The front hood of a machine is a folded 2 mm steel skin, about 11 kg with its window, and it needs a stiff cheek at each end to hang from. Zero is the hinge axis.

The front sheet's inner face is 360 mm ahead and reaches 730 mm down. At 77 mm below the axis it slopes back, and it meets the top sheet about 305 mm ahead; the top's inner face is 30 mm up. The hinge is a screw with an 8 mm shoulder that turns in your part. A gas spring of 450 N pushes on a second screw, M6 with 6 mm of thread, at 335 mm ahead and 172 down. Its other end sits on a fixed boss, 20 mm across, at 50 mm ahead and 52 down, and this boss crosses your part's plane. With the hood open the spring is 385 mm long between its ends.

A moving head sweeps everything less than 180 mm ahead and more than 90 mm down. The roof's edge stands 36 mm behind the axis. Left and right should be one part. Annual need: 120.

Both screws sit in the plate itself, so I make it 6 mm S235: the spring's M6 thread gets its full length without a nut. It is flat and laser-cut, which lets one piece serve either end, and it is welded to the skin.

The outline is a bent arm. Its outer edge follows front, slope and top, so the weld can run along all three. Inside it is cut away to leave a 58 mm deep arm under the top and a 45 mm leg behind the front sheet. The arm ends 28 mm below the axis, 14 mm above the spring's fixed boss and well above the moving head.

The arm is loaded most near the corner with the hood open: 450 N × 0.148 m = 67 N m. On 6 × 58² / 6 = 3,360 mm³ that is 20 MPa, before the skin helps. The hinge hole is 8.3 mm, so the shoulder turns freely. The inner corners are rounded by 20 mm.

The model, in build123d:

```python
"""Hood side, drawn in the machine's frame: y runs to the rear and z up from the floor. The hinge axis lies at y = -500, z = 1798."""

import math
from build123d import *

UP = Vector(0, 0, 1)
EAST = Vector(1, 0, 0)
CUT = Mode.SUBTRACT


def at(point, z=UP, x=None):
    """A frame at point, with its z along z."""
    z = Vector(z).normalized()
    return Plane(origin=tuple(point), z_dir=z, x_dir=x or (EAST if abs(z.X) < 1e-6 else UP.cross(z))).location


HEIGHT = 1830
SHEET = 2
RETURN_Z = (1090, 1690)
HOOD_Y = -862
BROW_Z = 1721
BROW_Y = -805
HOOD_REAR = -492
PIVOT = (-500, 1798)
STRUT_EYE = (-835, 1626)
HOOD_PLATE = 6


def rods(d, points, way, length, mode=Mode.ADD):
    """Round bosses or holes that start at the points."""
    with Locations(*[at(p, way) for p in points]):
        Cylinder(d / 2, length, align=(Align.CENTER, Align.CENTER, Align.MIN), mode=mode)


def outline_face(corners):
    """A face through corners (u, v) or (u, v, radius)."""
    face = Face(Wire.make_polygon([c[:2] for c in corners]))
    for r in {c[2] for c in corners if len(c) > 2 and c[2]}:
        face = face.fillet_2d(r, [v for v in face.vertices() if any(c[2:] == (r,) and math.dist(c[:2], (v.X, v.Y)) < 1e-6 for c in corners)])
    return face


def slab(axis, span, *outlines, mode=Mode.ADD):
    """Outlines extruded along "x" (drawn in y, z), "y" (in x, z) or "z" (in x, y) between the span's limits."""
    low, high = sorted(span)
    plane = {"x": Plane.YZ.offset(low), "y": Plane.XZ.offset(-high), "z": Plane.XY.offset(low)}[axis]
    extrude([plane * outline_face(o) for o in outlines], amount=high - low, dir=plane.z_dir, mode=mode)


turn = math.atan2(BROW_Y - HOOD_Y, HEIGHT - BROW_Z)
y, z = HOOD_Y + SHEET, HEIGHT - SHEET
with BuildPart() as side:
    slab("x", (0, HOOD_PLATE), [(y, RETURN_Z[0]), (y, BROW_Z - SHEET * math.tan(turn / 2), 3), (BROW_Y + SHEET * math.tan(math.pi / 4 - turn / 2), z, 3),
                                (HOOD_REAR, z),
                                (-484, 1785, 10), (-520, 1770, 20), (-770, 1770, 20), (-815, 1680, 20), (-815, RETURN_Z[0], 10)])
    rods(8.3, [(0, *PIVOT)], EAST, HOOD_PLATE, CUT)
    rods(6, [(0, *STRUT_EYE)], EAST, HOOD_PLATE, CUT)

result = side.part
```
